- End piece of a mist nozzle on a disinfection robot. It leads the mist out straight, and staff take hold of it to aim the nozzle, often with wet gloves.
- Neighbour: a moulded ABS elbow, 70 mm outside. It ends in a spigot 69 mm in diameter and only 3 mm long, which leans 60 degrees from upright.
- The joint is permanent.
- The mist pipe below is 75 mm outside; the two should look like one line.
- The bore should not narrow beyond the spigot.
- Load: a hand's push, some 30 N. Wet with dilute hypochlorous acid.
- 1,000 a year.

This is a plain ring, so it needs no mould: it is bored, grooved and parted off from thick-walled PVC pipe in one chucking. The pipe's own 75 mm outside stays as it is and matches the mist pipe below.

The bore is 69.1 mm right through. It slides over the 69 mm spigot with just enough room for cement, and beyond the spigot the mist meets no narrower place. That leaves a wall of almost 3 mm.

At 27 mm long, it gives fingers something to hold beyond the elbow. Four grooves, 1.5 mm wide and 0.6 mm deep at 5 mm spacing, keep a wet glove from slipping. Under them the wall is still 2.35 mm.

The end that meets the elbow stays smooth for the first 6 mm, so no groove lies over the 3 mm joint.

CAD program (build123d, mm):

```python
"""Nozzle mouth. Cemented on the elbow's spigot."""

from build123d import *

PIPE_D = 75
MOUTH_H = 27
MOUTH_GROOVE = (73.8, 1.5)
MOUTH_GROOVE_ZS = (7, 12, 17, 22)
MOUTH_SPIGOT = (69, 3)


def outline(*corners):
    """A face through corners (u, v) or (u, v, radius)."""
    area = sum(a[0] * b[1] - b[0] * a[1] for a, b in zip(corners, corners[1:] + corners[:1]))
    corners = corners if area > 0 else corners[::-1]
    face = Face(Wire.make_polygon([c[:2] for c in corners]))
    for u, v, radius in (c for c in corners if len(c) == 3):
        face = face.fillet_2d(radius, [face.vertices().sort_by_distance((u, v, 0))[0]])
    return face


def turned(*profile, mode=Mode.ADD):
    """Revolves a profile (radius, z) about z."""
    revolve(Plane.XZ * outline(*profile), Axis.Z, mode=mode)


def ring(inside, outside, height):
    with BuildPart() as part:
        turned((inside / 2, 0), (outside / 2, 0), (outside / 2, height), (inside / 2, height))
    return part.part


MOUTH_BORE = MOUTH_SPIGOT[0] + 0.1

root, half = MOUTH_GROOVE[0] / 2, MOUTH_GROOVE[1] / 2
with BuildPart() as mouth:
    add(ring(MOUTH_BORE, PIPE_D, MOUTH_H))
    for z in MOUTH_GROOVE_ZS:
        turned((root, z - half), (PIPE_D, z - half), (PIPE_D, z + half), (root, z + half), mode=Mode.SUBTRACT)

result = mouth.part
```
